- 40,000 a year, for the side arms of a spraying drone.
- Job: holds the arm's tube up against the motor's base, and carries the stem of a spray bar below.
- Datum: the motor's axis where it meets the arm's axis; distances run inward along the arm.
- Tube: 35 mm outside, 1.5 mm wall, ending at 108 mm. It has a 5.2 mm hole in its underside at 145.5 mm, which must fix its turn.
- Motor base above: 58 mm wide, reaching to 190 mm, its flat 0.5 mm above the arm's axis. Four M4 threads at 122 and 165 mm, 24 mm to each side.
- Stem: 20 mm tube, square to the arm at 92 mm, its top 23 mm below the axis. The spray bar hangs 253 mm below the axis.
- Beyond the tube's end: leads run on to the controller and the motor, and hang below the axis, so this part covers them from below as far as 41 mm. Its outer end passes a notch in the motor's guard that reaches 22 mm below the axis.
- Load: 132 N of thrust at the motor's axis, which levers the tube's end down onto this part.
- Spray, dust and vibration.

Thrust levers the base about its inner end, so the tube's end presses down here with 132 × 190 / 82 ≈ 306 N. That load has to reach the four screws without opening the shell.

The shell is only 2.2 mm thick round the tube. Two bands beside each pair of screws carry the pull round it, and the screws stand in bosses 12 mm deep. The joint face stops 0.5 mm below the axis. That leaves 1 mm to the base, so the screws grip the tube before the faces meet. A 5 mm peg enters the tube's wall and stops it from turning.

The stem's socket lies beyond the tube's end, where there is room for it. It is 24 mm deep. The room for adhesive is 0.1 mm on the diameter at the top, and the draft opens it to 0.8 mm at the mouth, so the adhesive must be one that fills 0.4 mm on each side. A 3 mm cross pin backs the bond up.

Die casting in A380 gives shell, bands, peg and screw holes in one shot. Only the pin's hole is drilled, then the part is tumbled and painted. The stem's socket is masked, as the adhesive needs bare metal and paint could use up the 0.1 mm.

The model, in FreeCAD:

```python
"""Stem clamp. The tube clamp of a side arm, with a socket for the spray stem."""

import math
import FreeCAD as App
import Part
from FreeCAD import Vector

TUBE_D = 35
TUBE_END = -108
TUBE_KEY_X, TUBE_KEY_D = -145.5, 5  # pegs in the motor base and its clamp enter the tube
GLUE_GAP = 0.1
BASE_BACK = -190
BASE_W = 58
BASE_SPLIT = 0.5
CLAMP_SCREWS, CLAMP_T, CLAMP_BOSS, CLAMP_BAND_R = [(x, y) for x in (-165, -122) for y in (-24, 24)], 4, 12, 27.5
STEM_X, STEM_TOP, STEM_SOCKET, STEM_PIN_Z = -92, -23, 24, -36
LEG_D = 20
X, Y, Z = Vector(1, 0, 0), Vector(0, 1, 0), Vector(0, 0, 1)


def outline(at, length, width, radius, z):
    """A rectangle with round corners, level at z."""
    arcs = []
    for i, (sx, sy) in enumerate([(1, 1), (-1, 1), (-1, -1), (1, -1)]):
        centre = Vector(at[0] + sx * (length / 2 - radius), at[1] + sy * (width / 2 - radius), z)
        arcs.append(Part.makeCircle(radius, centre, Z, 90 * i, 90 * i + 90))
    edges = []
    for arc, following in zip(arcs, arcs[1:] + arcs[:1]):
        edges += [arc, Part.makeLine(arc.Vertexes[-1].Point, following.Vertexes[0].Point)]
    return Part.Wire(edges)


def panel(at, length, width, radius, depth, taper):
    """A rounded block that goes down from the split and narrows by its taper."""
    inset = depth * math.tan(math.radians(taper))
    top = outline(at, length, width, radius, -BASE_SPLIT)
    bottom = outline(at, length - 2 * inset, width - 2 * inset, radius - inset, -BASE_SPLIT - depth)
    return Part.makeLoft([top, bottom], True, True)


def peg(at, way, length, diameter, draft=0):
    """A round boss or pin that narrows by its draft along the way."""
    if draft:
        end = diameter / 2 - length * math.tan(math.radians(draft))
        return Part.makeCone(diameter / 2, end, length, Vector(*at), way)
    return Part.makeCylinder(diameter / 2, length, Vector(*at), way)


STEM_HOLES = [((STEM_X, -14, STEM_PIN_Z), Y, 29, 3)]

length = -BASE_BACK - 41

# two at each pair of screws take their pull round the tube
band_round = peg((BASE_BACK, 0, 0), X, -BASE_BACK, 2 * CLAMP_BAND_R)
bands = []
for x, _ in CLAMP_SCREWS[::2]:
    for side in (1, -1):
        band = panel((x + side * 5.6, 0), 4, BASE_W, 1, CLAMP_BAND_R, 1.5)
        bands.append(band.common(band_round))

section = peg((-300, 0, 0), X, 300, TUBE_D + 2 * 2.2).fuse(
    Part.makeBox(300, 2 * BASE_W, 2 * (BASE_SPLIT + CLAMP_T), Vector(-300, -BASE_W, -BASE_SPLIT - CLAMP_T))
)
shell = panel((BASE_BACK + length / 2, 0), length, BASE_W, 7, 25, 2).common(section)

bosses = [panel((x, y * 0.88), 11, 15, 2.5, CLAMP_BOSS, 2) for x, y in CLAMP_SCREWS]
stem = peg((STEM_X, 0, -10), -Z, STEM_SOCKET - STEM_TOP - 10, LEG_D + 8, 1.5)
shell = shell.multiFuse(bands + bosses + [stem]).removeSplitter()

shell = shell.cut(peg((STEM_X, 0, STEM_TOP), -Z, STEM_SOCKET, LEG_D + GLUE_GAP, -0.8))
shell = shell.cut(peg((BASE_BACK, 0, 0), X, TUBE_END - BASE_BACK, TUBE_D))
shell = shell.cut(Part.makeCone(TUBE_D / 2, TUBE_D / 2 - 0.8, 1, Vector(TUBE_END, 0, 0), X))
shell = shell.cut(peg((TUBE_END + 1, 0, 0), X, -TUBE_END - 1, TUBE_D - 2 * 0.8))
shell = shell.fuse(peg((TUBE_KEY_X, 0, -TUBE_D / 2 - 1.5), Z, 3, TUBE_KEY_D, 2)).removeSplitter()
for x, y in CLAMP_SCREWS:
    shell = shell.cut(peg((x, y, -BASE_SPLIT), -Z, CLAMP_BOSS, 5.2, 2))

piece = shell
for at, way, depth, diameter in STEM_HOLES:
    piece = piece.cut(peg(at, way, depth, diameter))

result = piece.removeSplitter()
Part.show(result)
```
